At the rear of a servo motor, one part has to hold the resolver's stator on the shaft axis and also retain the rear bearing. Datum: the rear face of the bearing shield.

- The bearing's outer ring is 47 mm across, in a 47.02 mm seat, and ends 4 mm in front of the datum. It may be 0.12 mm narrower. It must be clamped without play against up to 480 N rearward.
- The shield has three M3 threads at radius 31 mm, at 90, 210 and 330 degrees.
- The resolver stator is 52.4 mm across and 17 mm long up to a step. Its front face belongs 3 mm behind the datum. It must turn by hand for zeroing, then be held by three clamps with M3 screws at radius 31 mm, midway between the others.
- The shaft and a circlip, about 28 mm across, turn inside.
- Leads pass outside radius 40 mm. About 105 °C. 400 a year.

Bearing and resolver share an axis, so this is a round part: 6061-T6, turned from both sides, then drilled and tapped in a jig.

A pilot of 46.97 mm enters the bearing's seat and centres the carrier. It presses on the outer ring before the flange reaches the shield, with 0.25 mm left between them. A bearing 0.12 mm too narrow is therefore still clamped.

The resolver sits in a 52.43 mm bore, close enough to centre it and free enough to turn. The bore's floor is 3 mm behind the datum and its rim 19.75 mm, so the resolver's step stands 0.25 mm proud and the clamps bear on it.

The outside is 72 mm, clear of the leads. Three through holes and three M3 threads alternate at radius 31 mm, with about 3 mm of wall on either side of the holes. A 40 mm bore clears shaft and circlip.

The model, in CadQuery:

```python
"""Resolver carrier."""

import math
import cadquery as cq

PLAY = 0.03  # off a pilot or register
NIP = 0.25  # by which a clamped ring stands out of its seat; a bearing may come 0.12 narrow
LEAD_IN = 0.5
EDGE = 0.4
DRILL_POINT = 140
PITCH = {2.5: 0.45, 3: 0.5, 4: 0.7, 5: 0.8, 8: 1.25}
TAP_DRILL = {2.5: 2.05, 3: 2.5, 4: 3.3, 5: 4.2, 8: 6.8}
CLEARANCE = {2.5: 2.9, 3: 3.4, 4: 4.5, 5: 5.5}
FLANGE_T = 14
HOUSING_L = 179
SHIELD_T = 10
SHIELD_BOSS_H = 4
REAR_BEARING = (20, 47, 14, 28.6)
REAR_BEARING_AT = 189
RESOLVER_D = 52.4
RESOLVER_STEP = 17
CARRIER_D, CARRIER_FLOOR, CARRIER_BORE = 72, 3, 40
CARRIER_SCREW_R = 31
CARRIER_M = 3
CLAMP_T = 3
CLAMP_SCREW_L = 8
SHIELD_AT = FLANGE_T + HOUSING_L
THREE_UP, THREE_DOWN = (90, 210, 330), (30, 150, 270)
SHIELD_BACK = SHIELD_T + SHIELD_BOSS_H
CARRIER_AT = SHIELD_AT + SHIELD_BACK
CARRIER_H = CARRIER_FLOOR + RESOLVER_STEP - NIP
REAR_BEARING_END = REAR_BEARING_AT + REAR_BEARING[2]
CARRIER_PILOT = CARRIER_AT - REAR_BEARING_END
CLAMP_THREAD = CLAMP_SCREW_L - CLAMP_T + 2 * PITCH[CARRIER_M]


def polar(r, angle):
    return r * math.cos(math.radians(angle)), r * math.sin(math.radians(angle))


def ring_of(r, angles):
    return [polar(r, angle) for angle in angles]


def tapped(m, depth):
    """The tool for a tapped hole, its mouth at the origin."""
    thread_r, drill_r = m / 2, TAP_DRILL[m] / 2
    drill_depth = depth + 2 * PITCH[m]
    point = drill_r / math.tan(math.radians(DRILL_POINT / 2))
    return (
        cq.Workplane("XZ")
        .polyline([
            (0, 0), (thread_r, 0), (thread_r, -depth), (drill_r, -depth),
            (drill_r, -drill_depth), (0, -drill_depth - point)])
        .close()
        .revolve(360, (0, 0, 0), (0, 1, 0))
        .val()
    )


# its pilot clamps the rear bearing's outer ring
pilot = (
    cq.Workplane("XY", origin=(0, 0, -CARRIER_PILOT))
    .circle((REAR_BEARING[1] - PLAY) / 2)
    .extrude(CARRIER_PILOT + NIP)
    .faces("<Z").edges().chamfer(EDGE)
)
top = cq.Workplane("XY", origin=(0, 0, CARRIER_H))
thread = tapped(CARRIER_M, CLAMP_THREAD)

carrier = (
    cq.Workplane("XY", origin=(0, 0, NIP))
    .circle(CARRIER_D / 2)
    .extrude(CARRIER_H - NIP)
    .edges("%CIRCLE").chamfer(LEAD_IN)
    .union(pilot)
)
carrier = (
    carrier
    .copyWorkplane(top).circle((RESOLVER_D + PLAY) / 2).cutBlind(CARRIER_FLOOR - CARRIER_H)
    .copyWorkplane(top).circle(CARRIER_BORE / 2).cutThruAll()
    .faces(">Z").edges(cq.selectors.RadiusNthSelector(0)).chamfer(LEAD_IN)
)
carrier = (
    carrier
    .copyWorkplane(top).pushPoints(ring_of(CARRIER_SCREW_R, THREE_UP)).hole(CLEARANCE[CARRIER_M])
    .copyWorkplane(top).pushPoints(ring_of(CARRIER_SCREW_R, THREE_DOWN))
    .cutEach(lambda loc: thread.moved(loc))
)

result = carrier
```
